In a pendulum clock, the depth at which the anchor's pallets meet the escape wheel has to be corrected after the movement is closed. This part carries the anchor arbor's front pivot and makes that correction.

1. It sits in a 4.0 mm hole in a brass plate 1.5 mm thick. The hole's centre is 0.25 mm to the right of the pivot's nominal axis.
2. The pivot is 1.15 mm across. Measured from the plate's rear face, its shoulder lies 0.45 mm behind and its tip 1.7 mm in front. The arbor needs 0.15 mm of end play here.
3. The pivot can be moved at least 0.2 mm up or down from the front with an ordinary screwdriver, and then stays put for years.
4. The pivot rocks a few degrees, 132 times a minute, under less than 0.1 N.
5. There is 5 mm free in front of the plate.

20,000 a year.

An eccentric does this in one piece. The body is 4 mm across and its 1.2 mm bore lies 0.25 mm off centre, which puts the pivot on its nominal axis when the throw lies level. Turning the bush then raises or lowers the pivot by up to 0.25 mm; 0.2 mm takes about 53 degrees.

It is turned from C260 brass, because it has to be riveted: a lip, 4.6 mm across and 0.3 mm high, is spread behind the plate and draws up a 7 mm head in front. That friction holds the setting, and the pivot's load is far too small to disturb it. The lip's face also gives the arbor's shoulder its 0.15 mm of play.

The head is 1.5 mm thick with a slot 1 mm wide and 1.2 mm deep, running across the bore. The slot's floor lies 1.8 mm from the plate's rear face, 0.1 mm beyond the pivot's tip in its middle position. At the front end of its play the tip stands 0.05 mm above that floor, and the blade just slides the arbor back.

The part in FreeCAD (millimetres):

```python
"""Anchor bush, drawn as riveted.

Seen from the front, x runs right and y up from the centre of the plate's hole; z runs forward, with the plate's rear face at z = 27.
"""

import FreeCAD as App
import Part
from FreeCAD import Vector

EDGE = 0.15
STAKE_W, STAKE_H = 0.6, 0.3  # the lip that is riveted behind the plate: wider than the plate's hole by, high
PLATE_T = 1.5
GAP = 27
FRONT = GAP + PLATE_T

FINE_PIVOT = 1.2
BUSH_D, BUSH_THROW, BUSH_HEAD, BUSH_HEAD_T, BUSH_SLOT, BUSH_SLOT_DEPTH = 4, 0.25, 7, 1.5, 1, 1.2

ANCHOR_BUSH = [(0, GAP - STAKE_H), (BUSH_D + STAKE_W, GAP), (BUSH_D, FRONT), (BUSH_HEAD, FRONT + BUSH_HEAD_T)]


def contour(rows):
    """The (radius, z) corners of a turned piece, with its two ends chamfered."""
    points = [(d / 2, z) for (_, z0), (d, z1) in zip(rows, rows[1:]) for z in (z0, z1)]
    (r0, z0), (r1, z1) = points[0], points[-1]
    return [(r0 - EDGE, z0), (r0, z0 + EDGE), *points[1:-1], (r1, z1 - EDGE), (r1 - EDGE, z1)]


rows = ANCHOR_BUSH

corners = [(0, rows[-1][1]), (0, rows[0][1]), *contour(rows), (0, rows[-1][1])]
profile = Part.Face(Part.makePolygon([Vector(r, 0, z) for r, z in corners]))
bush = profile.revolve(Vector(0, 0, 0), Vector(0, 0, 1), 360)

pivot_hole = Part.makeCylinder(FINE_PIVOT / 2, FRONT + BUSH_HEAD_T, Vector(-BUSH_THROW, 0, 0))
slot = Part.makeBox(
    2 * BUSH_HEAD,
    BUSH_SLOT,
    BUSH_SLOT_DEPTH,
    Vector(-BUSH_THROW - BUSH_HEAD, -BUSH_SLOT / 2, FRONT + BUSH_HEAD_T - BUSH_SLOT_DEPTH),
)

result = bush.cut(pivot_hole).cut(slot)
Part.show(result)
```
